Design one connector for all the tube joints in a drone's landing gear. Every tube is carbon, 18 mm outside and 15 inside, and every joint is a tube that ends square against the side of one that runs through.

There are eight joints. At the bottom, each of four legs ends on a skid; the legs lean outward by 20 degrees, square to the skid. Higher up, short rails tie the front and rear legs together; there the leg runs through and the rail ends. The ending tube stops 11 mm from the axis of the through tube.

A firm landing sends about 185 N down each leg. The joint must not let the leg sink or the skid turn, and the tubes may not be drilled. A dealer replaces a broken tube in the field with one hex key. Mud, spray and stones. 16,000 a year.

Since the through tube is round, the connector can turn on it to suit the legs' 20 degrees. A plain right-angled tee therefore fits both kinds of joint, and 16,000 a year from one mould justify PA6-GF30.

Both bores are reamed to 18.25 mm, with lead-ins that guide the tube's edge. The through bore is 44 mm long, and the branch takes 25 mm of tube. The branch has a step 11 mm from the through axis. The leg stands on it, so a landing is carried by the material and not by friction.

A single 2.2 mm slit runs through the branch and into the through bore. Two M3 screws, one in each inner corner, pull it shut and clamp both tubes at once. Their nuts sit in hexagonal pockets, so one key is enough. The barrels are about 3 mm thick, thin enough to close on the tubes.

The model, in build123d:

```python
"""Tee. The through tube lies along x, the branch along y; two screws draw the slit shut on both."""

import math
from build123d import *

DRAFT = 1
RIB_DRAFT = 0.6
CLEAR = {3: 3.4, 4: 4.5, 5: 5.1}
LEG_D = 18
LEG_BORE, LEG_MOUTH = 18.25, 19.4  # 23/32 inch reamer, and its lead-in
TEE_HALF, TEE_BRANCH, TEE_SCREW, TEE_PAD, TEE_NUT, TEE_SLIT = 22, 36, 15.5, 6.5, 4.5, 2.2


def sin(angle):
    return math.sin(math.radians(angle))


def cos(angle):
    return math.cos(math.radians(angle))


def tan(angle):
    return math.tan(math.radians(angle))


def turn(points, angle, about=(0, 0)):
    """Plane points turned about the origin, then set down at about."""
    return [(about[0] + x * cos(angle) - y * sin(angle), about[1] + x * sin(angle) + y * cos(angle)) for x, y in points]


def polar(radius, angle):
    return radius * cos(angle), radius * sin(angle)


def rect(x0, x1, y0, y1):
    return [(x0, y0), (x1, y0), (x1, y1), (x0, y1)]


def square(width, height=None):
    return rect(-width / 2, width / 2, -(height or width) / 2, (height or width) / 2)


def hexagon(flats, at=(0, 0)):
    return turn([polar(flats / 2 / cos(30), 60 * k) for k in range(6)], 0, at)


def inset(points, by):
    """A polygon with every side moved inward."""
    corners = [Vector(*p) for p in points]
    sides = [(b - a).normalized() for a, b in zip(corners, corners[1:] + corners[:1])]
    sense = math.copysign(1, sum(a.cross(b).Z for a, b in zip(corners, corners[1:] + corners[:1])))
    normals = [Vector(-s.Y, s.X) * sense for s in sides]
    moved = [c + (normals[k - 1] + normals[k]) * (by / (1 + normals[k - 1].dot(normals[k]))) for k, c in enumerate(corners)]
    return [(p.X, p.Y) for p in moved]


def sketch(points, z=0, radius=0, plane=Plane.XY):
    """A polygon with rounded corners, z above a plane."""
    face = Face(Wire.make_polygon([(x, y, z) for x, y in points]))
    return plane * (face.fillet_2d(radius, face.vertices()) if radius else face)


def skin(sections):
    """A ruled loft whose flat sides are true planes."""
    sides = Solid.make_loft([s.outer_wire() for s in sections], True).faces()
    flat = lambda side: Face(Wire.make_polygon([side.position_at(u, v) for u, v in rect(0, 1, 0, 1)]))
    return Solid(Shell([flat(s) if s.geom_type == GeomType.BSPLINE and s.is_planar else s for s in sides]))


def prism(points, z0, z1, draft=0, radius=0, plane=Plane.XY):
    """An extrusion that narrows by its draft from z0 to z1."""
    if not draft:
        return Solid.extrude(sketch(points, z0, radius, plane), plane.z_dir * (z1 - z0))
    lean = abs(z1 - z0) * tan(draft)
    return skin([sketch(points, z0, radius, plane), sketch(inset(points, lean), z1, radius and radius - lean, plane)])


def peg(d, z0, z1, at=(0, 0), draft=0, plane=Plane.XY):
    """A round extrusion that narrows by its draft from z0 to z1."""
    foot = Plane(plane.from_local_coords((*at, z0)), plane.x_dir, plane.z_dir * math.copysign(1, z1 - z0))
    length = abs(z1 - z0)
    return Solid.make_cone(d / 2, d / 2 - length * tan(draft), length, foot) if draft else Solid.make_cylinder(d / 2, length, foot)


def pad(*sizes, **more):
    add(prism(*sizes, **more))


def bosses(d, z0, z1, places=((0, 0),), draft=0, plane=Plane.XY):
    add([peg(d, z0, z1, at, draft, plane) for at in places])


def holes(d, z0, z1, places=((0, 0),), draft=0, plane=Plane.XY):
    add([peg(d, z0, z1, at, draft, plane) for at in places], mode=Mode.SUBTRACT)


def lead_in(bore, mouth, z, inward, plane=Plane.XY):
    """A 90 degree countersink at the height z."""
    holes(mouth, z, z + inward * (mouth - bore), draft=45, plane=plane)


ALONG_X = Plane.YZ  # sketch (y, z), height x
ALONG_Y = Plane.ZX  # sketch (z, x), height y
SIDES = (1, -1)
TEE_STOP = LEG_D / 2 + 2
TEE_SCREWS = [(s * TEE_SCREW, TEE_SCREW) for s in SIDES]


def tee_cores():
    """The cored bore of the through tube, and that of the branch with the slit."""
    through = peg(LEG_D - 0.3, TEE_HALF, -TEE_HALF, draft=RIB_DRAFT, plane=ALONG_X)
    with BuildPart() as branch:
        bosses(LEG_D - 0.3, TEE_BRANCH, TEE_STOP, draft=RIB_DRAFT, plane=ALONG_Y)
        bosses(LEG_D - 3, TEE_STOP, 0, draft=DRAFT, plane=ALONG_Y)
        pad(square(TEE_SLIT, 2 * TEE_HALF + 4), TEE_BRANCH, 0, RIB_DRAFT, plane=ALONG_Y)
    return through, branch.part


drilled = True

cores = tee_cores()
with BuildPart() as tee:
    bosses(LEG_D + 6, -TEE_HALF, TEE_HALF, plane=ALONG_X)
    bosses(LEG_D + 5.6, 0, TEE_BRANCH, plane=ALONG_Y)
    for s in SIDES:
        pad(rect(-TEE_SCREW - 5, TEE_SCREW + 5, 2, TEE_SCREW + 5), 0, s * TEE_PAD, DRAFT, 4.5)
    add(cores, mode=Mode.SUBTRACT)
    holes(CLEAR[3], -TEE_PAD, TEE_PAD, TEE_SCREWS)
    add([prism(turn(hexagon(5.6), 30, at), -TEE_NUT, -TEE_PAD - 3, -DRAFT) for at in TEE_SCREWS], mode=Mode.SUBTRACT)
    if drilled:
        holes(LEG_BORE, -TEE_HALF, TEE_HALF, plane=ALONG_X)
        for s in SIDES:
            lead_in(LEG_BORE, LEG_MOUTH, s * TEE_HALF, -s, ALONG_X)
        holes(LEG_BORE, TEE_BRANCH, TEE_STOP + 1, plane=ALONG_Y)
        lead_in(LEG_BORE, LEG_MOUTH, TEE_BRANCH, -1, ALONG_Y)
        holes(LEG_D, TEE_BRANCH, TEE_STOP, plane=ALONG_Y)
        holes(LEG_D, TEE_STOP, TEE_STOP - 1.5, draft=59, plane=ALONG_Y)

result = tee.part
```
